- Two of these stop a bag trolley that is rolled into a machine, and centre it so that the bag's neck stands under a fixed collar. That makes 300 a year.
- Datum: the rear face of a cross beam in the chassis, the machine's centreline, and the floor.
- Beam: steel box section, from 106 to 146 mm above the floor, its outer corners rounded to 4.5 mm.
- Trolley: it meets the stops with the edge of a round steel pan, 690 mm in diameter and 1.5 mm thick, with its underside 96 mm above the floor. When docked, the pan's centre is 370 mm behind the beam's face.
- The stops touch the pan 100 mm to the left and right of the centreline.
- Load: one person rolls the trolley in by hand, with up to 70 kg on it. Allow 1 kN on one stop.
- Indoors, dry, on a level floor.

The pan is round, so two stops set apart centre it sideways as well as stopping it: if it comes in off the middle, it meets one stop first and slides across to the other.

Each stop is a plain rectangle of 5 mm S235, laser-cut and welded upright to the beam, edge-on to the trolley, so most of the push runs along it.

The length fixes where the trolley docks: 370 - √(345² - 100²) = 39.8 mm.

The pan would pass under the beam, whose underside is 106 mm up. The stop therefore starts level with the beam's top and is 55 mm high. It ends 91 mm above the floor, 5 mm below the pan, so a slightly low trolley still meets it.

The weld holds on the flat of the beam's face, 40 - 2 x 4.5 = 31 mm high between the rounded corners. The push acts about 29 mm below its middle. With 1 kN, that gives 1,000 x 29 / (5 x 31² / 6) = 36 MPa. The pan's round edge also pushes sideways, with 1,000 x 100 / 345 = 290 N: 290 x 40 / (31 x 5² / 6) = 90 MPa more. S235 carries both.

The model, in build123d:

```python
"""Trolley stop, drawn flat about its own middle: x runs back from the beam, y is upright, z is the thickness.

ROUND_Y (centre of the docked pan) and REAR_BEAM_Y (middle of the beam, which is BASE[0] deep) are measured from one point ahead of the machine.
"""

import math
from build123d import *

ROUND_Y = 1820
BASE = (60, 40, 3)
REAR_BEAM_Y = 1420
TAB_T = 5
TROLLEY_STOP_X = 100
TROLLEY_STOP_H = 55
PAN_R = 345
LOW = (Align.CENTER, Align.CENTER, Align.MIN)
TROLLEY_STOP_L = ROUND_Y - math.sqrt(PAN_R ** 2 - TROLLEY_STOP_X ** 2) - REAR_BEAM_Y - BASE[0] / 2
length = TROLLEY_STOP_L
width = TROLLEY_STOP_H
thick = TAB_T
holes = ()
d = 0
corner = 0

with BuildPart() as piece:
    Box(length, width, thick, align=LOW)
    if corner:
        fillet(piece.edges().filter_by(Axis.Z), corner)
    if holes:
        with Locations(*holes):
            Hole(d / 2)

result = piece.part
```
